Each suction bar of a board gripper hangs from two of these parts, and can rise 25 mm.

- Datum: z = 0 at the bar's top; x = 0 at the vertical face that carries the guide rail; plus x points toward the gripper's beam.
- Bar: two T-slots along x at y = ±35 mm, taking M6. It is free for x below 0.
- Guide rail: 15 mm wide, 100 mm long, upright on the face x = 0, centred at z = 78 mm. Two M4 screws, 60 mm apart.
- Beam: its top is at z = 125 mm, its centre at x = 59 mm.
- Four M6 screws clamp the guide's carriage to the beam, at y = ±42 mm, z = 72.5 and 107.5 mm. A key must reach them from x below 0, to shift the bar along the beam.
- Two buffers, 20 mm high with 6 mm long M6 studs, must land on the beam's centreline at y = ±35 mm.
- Load: 790 N steady, 1390 N if the lifting ram strikes its end buffer. Both include 590 N, half the thrust of the air cylinder that holds the bar down.
- 240 a year.

The load path is a Z: up from the bar, then over the top of the beam. One strip of plate with two bends follows it, with no welds.

The buffers set the height. The beam's top at 125 mm plus a 20 mm buffer puts the roof's underside at 145 mm. The roof reaches 80 mm inward, past the buffers at 59 mm. The foot turns outward by 42 mm, where its two screws can be reached.

I use 6 mm plate so that rail and buffers screw straight into tapped holes; thinner plate would give the M6 studs less thread than their own diameter. The part is 110 mm wide and narrows to 58 mm at mid height, so that a key reaches the clamp screws. If the waist took the whole moment, 1390 N x 62 mm on the 54 x 6 mm left beside a rail screw would give 266 MPa. That is 31 MPa over the yield of S235, so the plate is S355MC, which yields at 355 MPa and leaves 89 MPa in hand. It is a steel for cold folding, and takes the bends' 6 mm inner radius.

Laser cutting makes the outline and pilot holes. Threads are cut after folding.

The model, in CadQuery:

```python
"""Hanger."""

import cadquery as cq

SIDES = (-1, 1)
CLEAR = {4: 4.5, 5: 5.5, 6: 6.6, 8: 9, 10: 11, 12: 13.5, 16: 17.5}  # ISO 273 clearance holes
BLOCK = {15: (24, 4.3, 47, 32, 8.9, 61.4, 39.4), 20: (30, 4.6, 44, 44, 8, 77.5, 50.5), 25: (36, 5.5, 70, 47, 14, 84, 58)}  # height, gap, width, body, flange, length, steel length
RAIL_PITCH = 60
SPAR_W = 50
SPAR_X = 185
SPAR_OUT = SPAR_X + SPAR_W / 2
BAR_SLOT = 35
HANGER_W, HANGER_WAIST, HANGER_T, HANGER_H, HANGER_TOE, HANGER_SCREW, HANGER_ROOF = 110, 58, 6, 145, 42, 30, 80
HANGER_RAIL_L, HANGER_RAIL_Z = 100, 78
ADAPTER = (66, 110, 10)
HANGER_X = SPAR_OUT + ADAPTER[2] + BLOCK[15][0]


def row(length, pitch, end=6):
    """Holes at a pitch, centred on a length."""
    count = int((length - 2 * end) // pitch) + 1
    return [(i - (count - 1) / 2) * pitch for i in range(count)]


def round_edge(body, point, r):
    """Fillet the edge whose middle is at the point."""
    return body.edges(cq.selectors.NearestToPointSelector(point)).fillet(r)


# Plate of S355MC: at a strike, S235 could yield at the waist
t, w, waist = HANGER_T, HANGER_W / 2, HANGER_WAIST / 2
hanger = (
    cq.Workplane("XZ")
    .polyline([
        (-HANGER_TOE, 0), (0, 0), (0, HANGER_H), (HANGER_ROOF, HANGER_H),
        (HANGER_ROOF, HANGER_H + t), (-t, HANGER_H + t), (-t, t), (-HANGER_TOE, t),
    ])
    .close()
    .extrude(w, both=True)
)

# Square bends, inner radius t
for x, z, r in [(0, 0, 2 * t), (-t, t, t), (0, HANGER_H, t), (-t, HANGER_H + t, 2 * t)]:
    hanger = round_edge(hanger, (x, 0, z), r)
hanger = hanger.edges("|Z and (<X or >X)").fillet(8)

# Waist
notch = (
    cq.Workplane("YZ")
    .polyline([(w, 26), (waist, 68), (waist, HANGER_H - 28), (w, HANGER_H - 12)])
    .close()
    .extrude(-t)
)
notch = round_edge(notch, (-t / 2, waist, 68), 30)
notch = round_edge(notch, (-t / 2, waist, HANGER_H - 28), 12)
hanger = hanger.cut(notch).cut(notch.mirror("XZ"))

# Screw holes in the toe, the roof and the web
toe_holes = (
    cq.Workplane("XY")
    .pushPoints([(-HANGER_SCREW, s * BAR_SLOT) for s in SIDES])
    .circle(CLEAR[6] / 2)
    .extrude(t)
)
roof_holes = (
    cq.Workplane("XY")
    .workplane(offset=HANGER_H)
    .pushPoints([(HANGER_X - SPAR_X, s * BAR_SLOT) for s in SIDES])
    .circle(6 / 2)
    .extrude(t)
)
rail_holes = (
    cq.Workplane("YZ")
    .pushPoints([(0, HANGER_RAIL_Z + z) for z in row(HANGER_RAIL_L, RAIL_PITCH)])
    .circle(4 / 2)
    .extrude(-t)
)

result = hanger.cut(toe_holes).cut(roof_holes).cut(rail_holes)
```
